Each drive wheel of a guided vehicle sits on a rocker that follows the floor. This part is the rocker's axis. Distances count outward from the rocker's outer face.

- Two dry composite bushes of 25 mm bore sit in the rocker, from 3 to 24.5 and from -39.5 to -18.
- Two fixed cheeks, each 10 mm thick and reamed to 25 mm, stand at 25 to 35 and at -50 to -40.
- Radial load 5.5 kN, rocking ±2.5° all day without grease.
- A 10 mm keeper plate bolts flat on the outer cheek, its straight edge 8.5 mm from the axis. It must stop the part from turning and from sliding out.
- It goes in from outside with a cover taken off, must end within 70 mm so that the cover closes, and must come out again after years of service.
- 80 a year, on damp floors.

The load path is short. Even if one bush takes all 5.5 kN, it lies about 16 mm from the middle of its cheek, and the cheeks are 75 mm apart. That makes 70 N·m and only 46 MPa in a 25 mm pin. Wear decides the rest: dry bushes want a hard, smooth, rustproof shaft, so the pin is turned from C45, ground and hard chromed to 24.95 mm.

It runs from -52 to 53, past both cheeks. A flat-bottomed slot just outside the outer cheek takes the keeper. It is 10.8 mm wide, which leaves 0.8 mm over the keeper's nominal 10, and it lies beyond the loaded length.

An M10 thread, 18 mm deep in the outer end, takes a puller. It stops level with the cheek's outer face, so the section under load stays solid.

The part in build123d (millimetres):

```python
"""Pivot pin. z counts outward from the rocker's outer face; the keeper lies in the slot at -y."""

from build123d import *

PLAY = 0.05
PIVOT_D = 25
PIVOT_BOSS_OUT = 23
FORK_T = 10
FORK_OUT = PIVOT_BOSS_OUT + 2  # a bush's flange and 0.5 of play lie between boss and fork
KEEPER = (-77, 35, -34, -8.5)
KEEPER_T = 10
PIN_ENDS, PIN_THREAD, PIN_SLOT = (-52, 53), 18, KEEPER_T + 0.8


def turned(*points):
    """Half the section of a round piece, from (diameter, z) points, ready to revolve about z."""
    with BuildSketch(Plane.XZ) as section:
        Polygon(*[(d / 2, z) for d, z in points], align=None)
    return section.sketch


d, (low, top) = PIVOT_D - PLAY, PIN_ENDS
with BuildPart() as pin:
    revolve(turned((0, low), (d - 2, low), (d, low + 1), (d, top - 1), (d - 2, top), (0, top)), Axis.Z)
    with Locations((0, KEEPER[3], FORK_OUT + FORK_T)):
        Box(PIVOT_D, PIVOT_D, PIN_SLOT, align=(Align.CENTER, Align.MAX, Align.MIN), mode=Mode.SUBTRACT)
    with Locations((0, 0, top)):
        Hole(10 / 2, PIN_THREAD)

result = pin.part
```
